Inside an underwater motor pod, one shaft carries the rotor and drives the propeller at up to 1,100 rpm, with 35 N m and peaks of 50. Positions run aft from the housing's front face. A 25 mm ball bearing sits at 7 to 22 mm; the rotor, bore 30 mm with an 8 mm key 50 mm long, at 27 to 127 mm. Two 25 mm angular-contact bearings take thrust both ways from 297.7 to 327.7 mm, clamped by an M25 x 1.5 nut. Two lip seals for a 22 mm shaft run between 408 and 430 mm. The propeller starts at 432 mm: hub 60 mm long, bore tapering 1 in 10 from 22 mm, 6 mm key, M14 nut. The after end is in sea water; two a year.

Everything must slide on from one end or the other, so I make the middle thickest and step down both ways. Between rotor and thrust bearings the 31.75 mm bar keeps its stock diameter. Its ends are the shoulders: the rotor stops at 127 mm, and the nut clamps the bearing pair against 297.7 mm.

Aft of the nut's thread the shaft drops to 22 mm, so bearings and nut pass over the seal seat without scratching it. The taper centres the propeller and lets it come off again, and a key carries the torque. Near the small end of the keyway a core of about 14.5 mm is left, and there 50 N m gives about 84 MPa of shear.

316 suits the wet end, but not the seals: it has about 200 HB, and a lip seal wants at least 45 HRC, about 420 HB. The lips would wear grooves into a bare seat and let sea water into the pod. So I give the seat a hard coat from 405 to 430 mm, under both seals: it is turned down to 21.7 mm there, sprayed with tungsten carbide in cobalt-chrome, and ground back to 22 mm. The coat has about 1,000 HV, where 45 HRC is about 450. The shaft is 509 mm long, and each end is turned against a tailstock centre. Bearing, rotor and seal seats are then ground on those same centres, so that they run true to each other.

The part in FreeCAD (millimetres):

```python
"""Propeller shaft."""

import math
import FreeCAD as App
import Part
from FreeCAD import Vector

CAN_L = 320
SPIGOT_L = 22
TAIL_L = 110
STATOR_Z = 27
STATOR_L = 100
ROTOR_SEAT = 30
SHAFT_BAR = 31.75
BEARING_BORE = 25
BEARING_W = 15
BEARING_PROUD = 0.3
SEAL_SEAT = 22  # ground size, over a sprayed coat of tungsten carbide in cobalt-chrome from z = 405 to 430
PROP_HUB_L = 60
TAPER, TAPER_L, PROP_THREAD = 0.1, 55, 14  # propeller shaft end ISO 4566, 22: taper 1 in 10, M14 x 1.5
JOURNAL_FIT = 0.01  # ground journals are k5
ROTOR_KEY, PROP_KEY = (8, 7, 50, 4), (6, 6, 40, 3.5)  # DIN 6885 A: width, height, length, depth in the shaft


def tan(angle):
    return math.tan(math.radians(angle))


def chamfered(outline):
    """The (radius, z) points of an outline of (diameter, z) corners; a third number chamfers that corner."""
    points = []
    for k, (d, z, *size) in enumerate(outline):
        here = Vector(d / 2, 0, z)
        neighbours = [Vector(p[0] / 2, 0, p[1]) for p in (outline[k - 1], outline[(k + 1) % len(outline)])]
        points += [here + (other - here).normalize() * size[0] for other in neighbours] if size else [here]
    return points


def turned(*outline):
    """A body of revolution about z."""
    points = chamfered(outline)
    profile = Part.Face(Part.makePolygon(points + points[:1]))
    return profile.revolve(Vector(0, 0, 0), Vector(0, 0, 1), 360)


THRUST_Z, TAIL_END = CAN_L - SPIGOT_L - BEARING_PROUD, CAN_L + TAIL_L
LOCK_NUT_Z, PROP_Z = THRUST_Z + 2 * BEARING_W, TAIL_END + 2
ROTOR_KEY_Z, PROP_KEY_Z = STATOR_Z + STATOR_L / 2, PROP_Z + PROP_HUB_L / 2
STATOR_END = STATOR_Z + STATOR_L
SHAFT_FRONT, SHAFT_END, LOCK_THREAD_END = SPIGOT_L - BEARING_W - 2, PROP_Z + PROP_HUB_L + 22, LOCK_NUT_Z + 13
CENTRE_DEPTH = 4
CENTRE_D = 2 * CENTRE_DEPTH * tan(30)
JOURNAL_END, TAPER_END, PROP_SEAT = LOCK_NUT_Z - 5, PROP_Z + TAPER_L, SEAL_SEAT - TAPER * PROP_HUB_L / 2


def shaft_outline(stock=0):
    """stock: what the lathe leaves on the diameters that are ground."""
    journal, rotor, seal = BEARING_BORE + JOURNAL_FIT + stock, ROTOR_SEAT + stock, SEAL_SEAT + stock
    return ((0, SHAFT_FRONT + CENTRE_DEPTH), (CENTRE_D, SHAFT_FRONT), (journal, SHAFT_FRONT, 0.8 + stock / 2), (journal, SPIGOT_L), (rotor, SPIGOT_L, 0.5 + stock / 2),
            (rotor, STATOR_END), (SHAFT_BAR, STATOR_END), (SHAFT_BAR, THRUST_Z), (journal, THRUST_Z), (journal, JOURNAL_END), (BEARING_BORE, JOURNAL_END + 1),
            (BEARING_BORE, LOCK_THREAD_END, 1), (seal, LOCK_THREAD_END), (seal, PROP_Z - stock / TAPER), (SEAL_SEAT - TAPER * TAPER_L, TAPER_END),
            (PROP_THREAD, TAPER_END), (PROP_THREAD, SHAFT_END, 1), (CENTRE_D, SHAFT_END), (0, SHAFT_END - CENTRE_DEPTH))


KEYWAYS = ((ROTOR_KEY, ROTOR_SEAT, ROTOR_KEY_Z), (PROP_KEY, PROP_SEAT, PROP_KEY_Z))


def key_place(key, seat, z):
    """On the floor of a keyway that opens toward +x."""
    return App.Placement(Vector(seat / 2 - key[3], 0, z), App.Rotation(Vector(0, 1, 0), 90))


def make_key(key):
    r = key[0] / 2
    x = key[2] / 2 - r
    outline = [
        Part.LineSegment(Vector(-x, -r, 0), Vector(x, -r, 0)),
        Part.Arc(Vector(x, -r, 0), Vector(x + r, 0, 0), Vector(x, r, 0)),
        Part.LineSegment(Vector(x, r, 0), Vector(-x, r, 0)),
        Part.Arc(Vector(-x, r, 0), Vector(-x - r, 0, 0), Vector(-x, -r, 0)),
    ]
    return Part.Face(Part.Wire([e.toShape() for e in outline])).extrude(Vector(0, 0, key[1]))


shaft = turned(*shaft_outline())
for way in KEYWAYS:
    shaft = shaft.cut(make_key(way[0]).transformed(key_place(*way).toMatrix()))

result = shaft
Part.show(result)
```
